This is the mill's gallery floor, one per kit, 20,000 a year. It joins the plinth below to the skirt and railing above, by hand and without glue.

All positions are from the tower's axis, at mid-thickness; all tabs are 2 mm thick. For each of the eight faces:

- one plinth tab from below, 14 mm wide, 67.0 mm out, leaning inward 10 degrees;
- two skirt tabs from above, 11.5 mm wide, 16 mm either side of the middle, 76.3 mm out, leaning 22 degrees;
- two upright railing tabs, 11.5 mm wide, 23.5 mm either side, 97.0 mm out.

At each corner a radial bracket has a tab 11.5 mm long, centred 73.2 mm out. The leaning tabs have heads that catch behind a 2 mm plate. Brackets prop the underside to 101 mm out at the faces.

It carries 1 N, and a 0.9 N push 158 mm up. Fingers must reach the tabs from inside.

Forty-eight tabs meet in this plate, so their slots must keep their places to one another. One die stroke cuts them all, with the outline, in 2 mm foam board, the thickness the heads are made for.

The octagon is 203 mm across flats. That leaves 3.6 mm of board outside the railing's slots and covers the brackets' ends.

Upright tabs get slots of 11.1 x 1.8 mm, so that the foam grips them. A leaning tab takes more room in a level plate: 2.4 mm for the plinth's and 3.0 mm for the skirt's. Their slots are 0.6 mm narrower than that, 1.8 and 2.4 mm, and 0.4 mm shorter than the tabs. The heads then catch behind the edges against the sideways push.

A 100 mm hole in the middle lets fingers in. It still leaves 16 mm of board inside the plinth's slots, and the skirt hides it.

The part in FreeCAD (millimetres):

```python
"""Deck."""

import FreeCAD as App
import Part
from FreeCAD import Vector
from math import asin, cos, degrees, radians, sin, tan

T = 2
TAB = 11.5
WIDE_TAB = 14
TIP_R = 0.6  # rounds the deck's corners
GRIP, END_GRIP = 0.2, 0.4  # a slot is this much narrower than the board, and shorter than its tab
LEAN_GRIP = 0.6  # a slot is this much narrower than a leaning tab's passage
OCTANT = radians(22.5)


class Ring:
    """An eight-sided wall that stands at level z; `half` is half its width across flats there."""

    def __init__(self, z, height, half, lean):
        self.z, self.height, self.half, self.lean = z, height, half, lean
        self.angle = radians(lean)
        self.foot = T * tan(self.angle)  # lower edge of a face, measured up its slope
        self.fold = 2 * asin(cos(self.angle) * sin(OCTANT))  # from one face to the next
        self.passage = self.slant(T) + self.foot  # of a leaning tab through a level plate, across and along the tab

    def slant(self, h):
        return h / cos(self.angle)

    def outside(self, h):
        return self.half - h * tan(self.angle)

    def inside(self, h):
        return self.outside(h) - self.slant(T)


PLINTH = Ring(z=T, height=44, half=76, lean=10)
DECK_Z, DECK_HALF = PLINTH.z + PLINTH.height, 101.5
DECK_HOLE = 100
RAILING = Ring(z=DECK_Z + T, height=18, half=98, lean=0)
RAIL_TABS = (-23.5, 23.5)
SKIRT = Ring(z=DECK_Z + T, height=62, half=77, lean=22)
SKIRT_FEET = (-16, 16)  # between the struts


def turned(angle):
    return App.Placement(Vector(0, 0, 0), App.Rotation(Vector(0, 0, 1), angle))


def slots(places, width, thick=T):
    """Cutters for slots that grip tabs of this section."""
    length, breadth = width - END_GRIP, thick - GRIP
    cutters = []
    for place in places:
        cutter = Part.makeBox(length, breadth, T, Vector(-length / 2, -breadth / 2, 0))
        cutter.Placement = place
        cutters.append(cutter)
    return cutters


def wall_slots(ring, level, width, across=(0,)):
    """Slots for the tabs of a wall, in a plate whose underside lies so far above the wall's foot."""
    thick = ring.passage - LEAN_GRIP + GRIP if ring.lean else T
    radius = ring.inside(level + T) + ring.passage / 2
    places = [
        turned(45 * k) * App.Placement(Vector(radius, y, 0), App.Rotation(Vector(0, 0, 1), 90))
        for k in range(8)
        for y in across
    ]
    return slots(places, width, thick)


def octagon(half):
    radius = half / cos(OCTANT)
    angles = [OCTANT + radians(45 * k) for k in range(8)]
    return [Vector(radius * cos(a), radius * sin(a), 0) for a in angles]


def plinth_corner(z):
    """How far from the axis a corner strut's back lies, pressed into the lips of the opened score."""
    return PLINTH.inside(z) / cos(OCTANT) + T * cos(PLINTH.fold / 2) - LEAN_GRIP / 2


def strut_slots(radius, width):
    places = [
        turned(degrees(OCTANT) + 45 * k) * App.Placement(Vector(radius, 0, 0), App.Rotation())
        for k in range(8)
    ]
    return slots(places, width)


corners = octagon(DECK_HALF)
deck = Part.Face(Part.makePolygon(corners + corners[:1])).extrude(Vector(0, 0, T))
upright = [e for e in deck.Edges if abs(e.tangentAt(e.FirstParameter).z) > 0.5]
deck = deck.makeFillet(TIP_R, upright)
deck = deck.cut(
    [Part.makeCylinder(DECK_HOLE / 2, T)]
    + wall_slots(RAILING, -T, TAB, RAIL_TABS)
    + wall_slots(SKIRT, -T, TAB, SKIRT_FEET)
    + wall_slots(PLINTH, PLINTH.height, WIDE_TAB)
    + strut_slots(plinth_corner(PLINTH.height), TAB)
)

result = deck
Part.show(result)
```
